Eight posts hold the two decks of a small quadcopter 28 mm apart, face to face. Both decks are 2.5 mm phenolic laminate with 3.2 mm holes, and an M3 screw through each deck reaches 5.5 mm into the post and clamps it with about 1,000 N. Soft sleeves are pushed down over four of the posts, and in a nose knock the front two take 50 N each from the side. They live outdoors in wet grass, should weigh little, and are needed at 80,000 a year.

A round post turned from 6061-T6 bar suits the number and the mass: about 1.8 g each. Anodising protects it in the wet.

The diameter comes from the laminate under its ends. At 6 mm, less a 0.3 mm chamfer, the ring presses with 1,000 / 14.9 = 67 MPa. A 5 mm post would press with about 140 MPa, and its screws would relax sooner. The 50 N knock at mid-height is small beside that: 50 x 28 / 8 over the knurled end's 18 mm³ gives 10 MPa.

Each end is threaded M3 to 7 mm, which leaves 1.5 mm beyond the screw's tip, and drilled to 9 mm so that the tap has room. About 8 mm in the middle stays solid. Both ends are alike, so a post can't be fitted upside down, and the chamfers lead the soft sleeves on.

A post that is smooth all along would give no hold against its screws. To clamp with 1,000 N, an M3 screw needs about 0.2 x 1,000 x 0.003 = 0.6 N m; about half of that passes through the thread into the post, and fingers slip on a smooth 6 mm round. So each end has a fine straight knurl, 0.2 mm deep, in a band 4 mm long, to hold it by; friction under the post's end helps the fingers. The teeth run lengthwise, so the soft sleeves still slide on. Each band is turned to about 5.9 mm and rolled up to 6 mm, and its grooves run out in the chamfer, so the ring that presses on the laminate stays whole.

CAD program (CadQuery, mm):

```python
"""Post."""

import math
import cadquery as cq

POST_L = 28
M3 = 3
POST_D = 6
POST_THREAD = 7
POST_DRILL = 9
POST_CORE = 2.5
POST_CHAMFER = 0.3
POST_KNURL = 4                      # a band at each end, to hold it by
KNURL_TEETH = 31                    # 0.6 mm pitch
KNURL_DEPTH = 0.2                   # less than the chamfer, so the end faces stay whole

post = cq.Workplane("XY").circle(POST_D / 2).extrude(POST_L).edges("%CIRCLE").chamfer(POST_CHAMFER)

point = POST_CORE / 2 / math.tan(math.radians(59))
bore = (
    cq.Workplane("XZ")
    .polyline([(0, 0), (M3 / 2, 0), (M3 / 2, POST_THREAD), (POST_CORE / 2, POST_THREAD), (POST_CORE / 2, POST_DRILL), (0, POST_DRILL + point)])
    .close()
    .revolve(360, (0, 0, 0), (0, 1, 0))
)
post = post.cut(bore).cut(bore.mirror("XY", (0, 0, POST_L / 2)))

for height in (0, POST_L - POST_KNURL):
    grooves = (
        cq.Workplane("XY", origin=(0, 0, height))
        .polarArray(POST_D / 2, 180 / KNURL_TEETH, 360, KNURL_TEETH)
        .polygon(4, 2 * KNURL_DEPTH)    # its inner corner cuts the groove
        .extrude(POST_KNURL)
    )
    post = post.cut(grooves)

result = post
```
